In a 100 A changeover switch, current enters at a cable clamp near the housing's end and must reach a fixed contact near its middle. This part is the way between them.

Distances are "forward" from the rail face and "out" from the switch's centre line.

- Contact: a silver-nickel tip, 5 mm across, is welded to the front face, 10 mm forward and 9.2 mm out. It is pressed rearward with up to 15 N; housing ribs stand behind.
- Clamp: an M6 screw, 33 mm out, bears on a front face 22 mm forward with 2.9 kN. A steel cage, 10.4 mm wide inside and 28.6 to 37.4 mm out, presses the cable on the rear face, 19 mm forward. The cage slips on from the outer end.
- Housing slot: 10.3 mm wide.
- Arc plates stand in front of the contact level, from 13 to 19.3 mm out.
- Free length: 5.6 to 37.4 mm out. There a shutter, which moves with the cage, crosses the conductor's end.
- 100 A continuous, 1.5 kA for one second, little heat.
- 400,000 a year.

The contact and the clamp lie 12 mm apart in depth, so the conductor is a strip with two right-angle bends. It is stamped and bent from 3 mm ETP copper in one progressive die. The inside bend radius is 3 mm, one thickness.

At 10 mm wide it has 0.15 mm of room each side in the housing and 0.2 mm in the cage. The section of 30 mm² carries 3.3 A/mm². From tip to screw is about 32 mm of copper, or 0.019 mΩ, which makes 0.2 W at 100 A. More copper would save almost nothing.

The step lies 22.4 mm out, so its bend begins just past the arc plates. The inner end stops at 6.4 mm, just beyond the tip's edge. The tongue runs to 37.2 mm, so it backs the cable over nearly the whole cage, and its end corners are rounded to 1.5 mm to let the cage slip on. Silver plating comes after the tip is welded to the bare copper.

The model, in OpenSCAD:

```openscad
// Supply conductor.

$fn = 96;
eps = 0.01;

COPPER_T = 3;
COPPER_W = 10;
COPPER_R = 3;
CONTACT_Y = -10;
TONGUE_Y = -22;
CONTACT_END = 6.4;
STEP_Z = 22.4;
TONGUE_END = 37.2;

// bend centres, [y, z]
CONTACT_BEND = [CONTACT_Y - COPPER_R, STEP_Z - COPPER_R];
TONGUE_BEND = [TONGUE_Y + COPPER_T + COPPER_R, STEP_Z + COPPER_T + COPPER_R];

function arc(c, r, from, to, n = $fn / 4) =
    [for (i = [0:n]) let (a = from + (to - from) * i / n) c + r * [cos(a), sin(a)]];

module cranked(width) {
    rotate([90, 0, 90])
        linear_extrude(width, center = true)
            polygon(concat(
                [[CONTACT_Y, CONTACT_END], [CONTACT_Y + COPPER_T, CONTACT_END]],
                arc(CONTACT_BEND, COPPER_R + COPPER_T, 0, 90),
                arc(TONGUE_BEND, COPPER_R, 270, 180),
                [[TONGUE_Y + COPPER_T, TONGUE_END], [TONGUE_Y, TONGUE_END]],
                arc(TONGUE_BEND, COPPER_R + COPPER_T, 180, 270),
                arc(CONTACT_BEND, COPPER_R, 90, 0)
            ));
}

// front outline, with the tongue's corners rounded
module front(width, r) {
    hull() {
        translate([-width / 2, CONTACT_END - 1])
            square([width, 1]);
        for (x = [-1, 1])
            translate([x * (width / 2 - r), TONGUE_END - r])
                circle(r);
    }
}

intersection() {
    cranked(COPPER_W + 2 * eps);
    translate([0, CONTACT_Y + COPPER_T + 1, 0])
        rotate([90, 0, 0])
            linear_extrude(CONTACT_Y + COPPER_T - TONGUE_Y + 2)
                front(COPPER_W, COPPER_T / 2);
}
```
